To turn the torch flange of a welding robot, this gear is clamped on a 60 mm hollow shaft between a bearing's inner ring and a lock nut 16 mm further on, both with a land out to about 67 mm, and driven by a 4 × 4 × 12 key that stands 1.5 mm out of the shaft, from 2 to 14 mm from the bearing. A pinion of 17 teeth, module 1, lies 53 mm away with its teeth at 5 to 17 mm. Outside 72 mm diameter, a ring and its screw heads fill the first 4.7 mm, and the housing's bore is 94 mm. Peak torque is 15 N m, in grease, and the centre distance is adjusted to remove play. One goes in each of 1,000 robots a year.

With the centre distance given, the gear has 2 × 53 − 17 = 89 teeth and is 91 mm over the tips, 1.5 mm clear of the housing all round. A hub 66 mm across and 6 long carries the teeth past the ring and its screw heads, with 1.3 mm to spare. The teeth are 10 mm wide, inside the pinion's 12.

Peak force is 15 / 0.0445 = 337 N, or about 77 MPa at the tooth roots. Quenched and tempered 42CrMo4 takes that, so this thin ring needs no hardening that could warp it. It is turned from hollow bar, broached and ground in its bore, and hobbed last on that bore.

The keyway runs through and leaves only 1.2 mm of metal in the hub. I accept this because the key also reaches 8 mm under the teeth, where the ring is much thicker.

The model, in FreeCAD:

```python
"""Flange gear, about the shaft's axis: the bearing's face is z = -174, and the lock nut's is z = -158."""

import math
import FreeCAD as App
import Part
from FreeCAD import Vector

Z = Vector(0, 0, 1)
GEAR_ROOT = 1.2  # in the hollow corners of turned gears


def turned(hub, rim, bore, bottom, shoulder, top, lead, root):
    """A bored hub and rim, given by their diameters, with each proud corner chamfered and the hollow one rounded by root."""
    hub, rim, bore = hub / 2, rim / 2, bore / 2
    profile = [
        (hub + root, shoulder),
        (rim - lead, shoulder),
        (rim, shoulder + lead),
        (rim, top - lead),
        (rim - lead, top),
        (bore + lead, top),
        (bore, top - lead),
        (bore, bottom + lead),
        (bore + lead, bottom),
        (hub - lead, bottom),
        (hub, bottom + lead),
        (hub, shoulder - root),
    ]
    points = [Vector(r, 0, z) for r, z in profile]
    slant = root * math.sqrt(0.5)
    middle = Vector(hub + root - slant, 0, shoulder - root + slant)
    hollow = Part.Arc(points[-1], middle, points[0]).toShape()
    face = Part.Face(Part.Wire(Part.makePolygon(points).Edges + [hollow]))
    return face.revolve(Vector(0, 0, 0), Z, 360)


def tooth_gap(module, teeth, backlash, steps=2):
    """One flank of the gap that lies at half a pitch, root to tip, as (radius, angle from the tooth's middle)."""
    pitch = module * teeth / 2
    base, root, tip = pitch * math.cos(math.radians(20)), pitch - 1.25 * module, pitch + module

    def involute(r):
        a = math.acos(base / r)
        return math.tan(a) - a

    half = math.pi / (2 * teeth) - backlash / (2 * pitch) + involute(pitch)
    radii = [root + (tip - root) * k / steps for k in range(steps + 1)]
    return [(r, half - involute(r)) for r in radii]


def toothed(module, teeth, backlash):
    """The outline of a spur gear with a tooth on its first axis."""
    flank, edges, step = tooth_gap(module, teeth, backlash), [], 2 * math.pi / teeth

    def at(r, a):
        return Vector(r * math.cos(a), r * math.sin(a), 0)

    for k in range(teeth):
        rising = [at(r, k * step - a) for r, a in flank]
        falling = [at(r, k * step + a) for r, a in reversed(flank)]
        following = at(flank[0][0], (k + 1) % teeth * step - flank[0][1])
        edges += [
            Part.Arc(*rising).toShape(),
            Part.LineSegment(rising[-1], falling[0]).toShape(),
            Part.Arc(*falling).toShape(),
            Part.LineSegment(falling[-1], following).toShape(),
        ]
    return Part.Wire(edges)


def tooth_gaps(module, teeth, start, end, backlash):
    """All that the hob takes off a blank."""
    rim = Part.makeCylinder(module * (teeth / 2 + 3), end - start, Vector(0, 0, start))
    wheel = Part.Face(toothed(module, teeth, backlash)).extrude(Z * (end - start))
    wheel.translate(Vector(0, 0, start))
    return rim.cut(wheel)


def geared(blank, gaps):
    """In the shop the teeth are hobbed last, on the finished bore, in quenched and tempered steel; no heat follows that could warp the ring, and no flank is ground"""
    return blank.cut(gaps)


FLANGE_MODULE = 1
FLANGE_TEETH = 89
FLANGE_TEETH_START = -168
FLANGE_TEETH_END = -158
FLANGE_BACKLASH = 0.02  # each wheel's teeth are so much thinner than half a pitch
FLANGE_BEARING = (60, 78, 10)
FLANGE_BEARING_Z = -194
BEARINGS_TOP = FLANGE_BEARING_Z + 2 * FLANGE_BEARING[2]  # a ring clamps the pair's outer rings, and a lock nut its inner rings with the gear
FLANGE_KEY = (4, 12)
FLANGE_KEY_Z = -166
FLANGE_GEAR = turned(66, FLANGE_MODULE * (FLANGE_TEETH + 2), FLANGE_BEARING[0] + 0.01, BEARINGS_TOP, FLANGE_TEETH_START, FLANGE_TEETH_END, 0.3, GEAR_ROOT)
FLANGE_KEYWAY = 31.8

gear = geared(FLANGE_GEAR, tooth_gaps(FLANGE_MODULE, FLANGE_TEETH, FLANGE_TEETH_START, FLANGE_TEETH_END, FLANGE_BACKLASH))
keyway = Part.makeBox(FLANGE_KEYWAY, FLANGE_KEY[0], 20, Vector(0, -FLANGE_KEY[0] / 2, FLANGE_KEY_Z - 10))

result = gear.cut(keyway)
Part.show(result)
```
